A pool-cleaning robot rolls on four free wheels, pushed along by its own water jet. This is the wheel's body, without tyre or axle. Distances run outboard from the tyre's inner side.

- Axle: 8 mm stainless, with a knurled end 10 mm long, pressed in from inboard. Its 12 mm collar stops the hub at 8.8 mm.
- Tyre: soft, 115 mm outside, 24 mm wide. Its gripping band runs from 2 to 23.1 mm, with an unstretched radius of 49.4 mm inboard and 49.0 mm outboard. It must sit stretched by at least 0.3 mm on the radius and must not creep off sideways.
- A fixed shield stands 2.3 mm inboard of the datum. The axle's bearing, 14 mm across, reaches 6.5 mm outboard of it.
- Load: 120 N if the robot, full of water, is set down on one wheel.
- No fastener may show from outside.
- Chlorinated water and sun; 120,000 a year.

The tyre needs a channel and the axle a blind seat, so the wheel is one PP moulding, with two slides to form the channel. PP doesn't mind pool water, but plain PP turns brittle in the sun, so the grade must be UV-stabilised.

The channel's bed has a radius of 49.8 mm, which stretches the tyre by 0.4 to 0.8 mm. The inboard flange stands at 52 mm and stops the tyre; the outboard one is only 50.7 mm, so the tyre can be pulled over it with about 3.5% of stretch.

The hub's seat is 10.4 mm deep and ends under 2.5 mm of closed face, so nothing shows. Five straight ribs in it stand at 7.91 mm, and the axle's knurl cuts 0.09 mm into them, on the diameter; a full tight bore would need far more force and could split the 2.5 mm hub wall.

Five spokes join hub and rim. Each is a channel open to the back, with walls of about 2 mm, which gives depth against the 120 N without a thick section that would sink. Between the spokes, though, the outboard half of the rim is solid, 3.5 to 4.4 mm thick: it cools last and can sink, so the bed must be measured there on the first mouldings, for the tyre's 0.3 mm of stretch. The face is dished by 3.3 mm toward the hub.

The model, in CadQuery:

```python
"""Wheel."""

import math
import cadquery as cq

DRAFT = 0.6  # degrees, where a call gives no draft of its own
BEARING_Y = 120
TYRE_Y = 113.5
RIM_R, RIM_FACE, HUB_FACE, WINDOW_R = 50, 25, 21.7, 46.8
BED_R, BED_Z = 49.8, (2, 23.2)  # the tyre is stretched into a channel
SPOKES, SPOKE_W, SPOKE_TAPER, SPOKE_BEVEL, SPOKE_BACK, DIMPLE_R = 5, 16, 3, 1.3, 12, 11.5
AXLE_D = 8
AXLE_COLLAR = 2
AXLE_GRIP = 10


def lean(height, draft=DRAFT):
    return abs(height) * math.tan(math.radians(draft))


def turned(*points):
    """A half section (radius, z) revolved about Z."""
    return cq.Workplane("XZ").polyline(points).close().revolve(360, (0, 0, 0), (0, 1, 0))


def peg(x, y, d, z0, z1, draft=DRAFT):
    """A round boss or core pin of diameter d at z0, drawn to z1 and narrowing by the draft."""
    return cq.Solid.makeCone(d / 2, d / 2 - lean(z1 - z0, draft), abs(z1 - z0), cq.Vector(x, y, z0), cq.Vector(0, 0, z1 - z0))


def round_z(count, shape, start=0):
    return cq.Workplane("XY").newObject(
        [shape.rotate(cq.Vector(0, 0, 0), cq.Vector(0, 0, 1), start + 360 * k / count) for k in range(count)]
    )


def window(z, spoke, outer, tip):
    """The gap between two spokes that are each `spoke` wide at the hub, out to radius `outer`."""
    half = 180 / SPOKES
    apex = spoke / 2 / math.sin(math.radians(half))
    side = math.radians(half + SPOKE_TAPER)
    c, s = math.cos(side), math.sin(side)
    near = tip / math.tan(side)  # along the side, from the apex to the end of its rounding
    far = math.sqrt(outer**2 - (apex * s) ** 2) - apex * c  # and to the outer radius
    return (
        cq.Workplane("XY", origin=(0, 0, z))
        .moveTo(apex + near * c, -near * s)
        .lineTo(apex + far * c, -far * s)
        .threePointArc((outer, 0), (apex + far * c, far * s))
        .lineTo(apex + near * c, near * s)
        .threePointArc((apex + tip / s - tip, 0), (apex + near * c, -near * s))
        .close()
        .val()
    )


top, sink, hub_z = RIM_FACE + 0.5, 2.4, BEARING_Y + 0.3 + AXLE_COLLAR - TYRE_Y
seat_end = hub_z + AXLE_GRIP + 0.4

# behind the spokes
backs = cq.Solid.makeLoft([window(SPOKE_BACK, SPOKE_W - 0.6, RIM_R, 7.6), window(top, SPOKE_W - 4.2, RIM_R, 8.8)], True)
hollow = (
    turned((0, -1), (RIM_R - 1.9, -1), (RIM_R - 2.4, RIM_FACE - sink), (16, HUB_FACE - 2.8), (0, HUB_FACE - 2.8))
    .cut(round_z(SPOKES, backs, 180 / SPOKES))
    .cut(cq.Workplane(obj=peg(0, 0, AXLE_D + 5.4, hub_z, HUB_FACE, -1)))
)

wheel = (
    cq.Workplane("XZ")
    .moveTo(0, 0)
    .lineTo(RIM_R + 2, 0)
    .lineTo(RIM_R + 2, BED_Z[0])
    .lineTo(BED_R, BED_Z[0] + 0.15)
    .lineTo(BED_R, BED_Z[1] - 0.1)
    .lineTo(RIM_R + 0.7, BED_Z[1])
    .lineTo(RIM_R + 0.7, RIM_FACE - 1)
    .tangentArcPoint((-1, 1))
    .lineTo(WINDOW_R - 0.3, RIM_FACE)
    .lineTo(16, HUB_FACE)
    .lineTo(0, HUB_FACE)
    .close()
    .revolve(360, (0, 0, 0), (0, 1, 0))
    .cut(hollow)
)

gap = [
    window(SPOKE_BACK - 0.5, SPOKE_W + 3.7, WINDOW_R - 1.4, 5.6),
    window(HUB_FACE + 0.2, SPOKE_W + 1, WINDOW_R - 0.5, 6.5),
    window(top, SPOKE_W - 2 * SPOKE_BEVEL, WINDOW_R + SPOKE_BEVEL, 7),
]
wheel = wheel.cut(round_z(SPOKES, cq.Solid.makeLoft(gap, True), 180 / SPOKES))  # its bevel runs out toward the hub
wheel = wheel.cut(round_z(SPOKES, peg(DIMPLE_R, 0, 4.4, HUB_FACE, HUB_FACE - 1.6, 12)))
wheel = wheel.cut(
    turned((0, hub_z), (AXLE_D / 2 + 0.5, hub_z), (AXLE_D / 2 + 0.17, hub_z + 0.6), (AXLE_D / 2 + 0.05, seat_end), (0, seat_end))
)

# straight crush ribs, into which the axle's knurl cuts 0.09 on the diameter
rib = (
    cq.Workplane("XY")
    .box(1.045, 1.8, seat_end + 0.1 - (hub_z + 0.6), centered=(False, True, False))
    .translate((AXLE_D / 2 - 0.045, 0, hub_z + 0.6))
)
wheel = wheel.union(round_z(SPOKES, rib.val()))

result = wheel
```
